Design the spring contact that earths our plug-in switch to its busway. There are two in each switch, one at either side, so 8,000 a year of one part.

The duct's opening has earthed side walls, 64 mm either side of the middle. It lies between rails whose front is 6 mm from the case's back, so the walls may begin that near. Each contact sits on the outside of the case's back, where there are two 4.2 mm holes, 14 mm apart along the duct and 56 mm from the middle. Paint is masked there. The phase jaws reach 32 mm out from the back, and earth must make at least 3 mm before them. The switch is pushed on and pulled off now and then over its life, sometimes a little crooked. Fault current is 10 kA until the fuse clears. The air is dry.

Earth has to touch early and press by itself, which suggests one bent strip of spring metal. At 8,000 a year a small progressive die pays, so I use phosphor bronze, 0.8 mm thick and 30 mm wide, tinned for the joint to the case.

The foot is 15 mm deep with two 4.2 mm holes. The knee's outer face stands 66 mm from the middle, so the wall at 64 mm presses it in by 2 mm. The knee is about 30 mm from the bend, so that takes about 31 N and stresses the strip to about 290 MPa. On a straight leg the wall would bear there only on the way in. Its front edge would then run up the leg toward the bend, and the stress would grow as the lever shortens: about 660 MPa at 20 mm from the bend, where the strip starts to yield, and far more if the wall begins 6 mm from the back. A leg that has set inward can earth after the jaws. So the bend's outer face stands only 63 mm from the middle, and the leg leans out by 3 mm from there to the knee. Pressed in by 2 mm, it comes just parallel to the wall at the knee and stays clear of it above, by about 0.7 mm at 6 mm from the back. So only the knee bears. The head of a 4 mm rivet, 7 mm across, still clears the bend by 0.3 mm.

The tip is 40 mm out, 8 mm ahead of the jaws. But its slope first meets the wall where its face is 64 mm from the middle, and that is 36.3 mm out. So earth makes 4.3 mm before the jaws, 1.3 mm more than the need. With the tip only 6 mm ahead of the jaws, earth would make just 2.3 mm before them, 0.7 mm short. The last 6 mm slope inward by about the same amount, so a crooked entry slides in without catching. The bend has a 2.4 mm inside radius, three thicknesses, which spring strip can take.

The model, in FreeCAD:

```python
"""Earth contact.

y = 0 is the knee's outer face, 66 from the switch's middle, which lies toward -y.
z = 0 is the outside of the case's back; the leg points to -z, into the duct.
"""

import math

import FreeCAD as App
import Part
from FreeCAD import Vector

LEAF = 0.8
LEAF_BEND = 2.4
RIVET_HOLE = 4.2
EARTH_HOLES = [(-7, -10), (7, -10)]
JAW_LENGTH = 39.5
FLOOR_Z = 7.5
WIDTH = 30
KNEE_OUT = 3  # the knee stands so far outside the upper bend
X = Vector(1, 0, 0)

m, tip = LEAF / 2, FLOOR_Z - JAW_LENGTH - 8
middle_radius = LEAF_BEND + m
lean = math.atan2(6 - m, 6)  # of the tip, from the vertical

# Centres of the two bends
bend_y = -m - middle_radius
top = Vector(-WIDTH / 2, bend_y - KNEE_OUT, bend_y)
bottom = Vector(-WIDTH / 2, bend_y, tip + 6 + middle_radius * math.tan(lean / 2))
leg_lean = math.atan2(KNEE_OUT, top.z - bottom.z)  # outward, so that only the knee bears


def polar(centre, r, angle):
    return centre + Vector(0, r * math.cos(angle), r * math.sin(angle))


def side(r):
    """One side of the bent strip, with radius r in both bends."""
    start = Vector(-WIDTH / 2, -18, top.z + r)
    end = polar(Vector(-WIDTH / 2, -6, tip), r - middle_radius, -lean)
    a = [polar(top, r, angle) for angle in (math.pi / 2, (math.pi / 2 + leg_lean) / 2, leg_lean)]
    b = [polar(bottom, r, angle) for angle in (leg_lean, (leg_lean - lean) / 2, -lean)]
    edges = [
        Part.LineSegment(start, a[0]).toShape(),
        Part.Arc(*a).toShape(),
        Part.LineSegment(a[2], b[0]).toShape(),
        Part.Arc(*b).toShape(),
        Part.LineSegment(b[2], end).toShape(),
    ]
    return edges, start, end


outer, outer_start, outer_end = side(LEAF_BEND + LEAF)
inner, inner_start, inner_end = side(LEAF_BEND)
ends = [
    Part.LineSegment(outer_start, inner_start).toShape(),
    Part.LineSegment(outer_end, inner_end).toShape(),
]
profile = Part.Wire(Part.sortEdges(outer + inner + ends)[0])
contact = Part.Face(profile).extrude(X * WIDTH)

for x, y in EARTH_HOLES:
    contact = contact.cut(Part.makeCylinder(RIVET_HOLE / 2, LEAF, Vector(x, y, -LEAF)))

result = contact
Part.show(result)
```
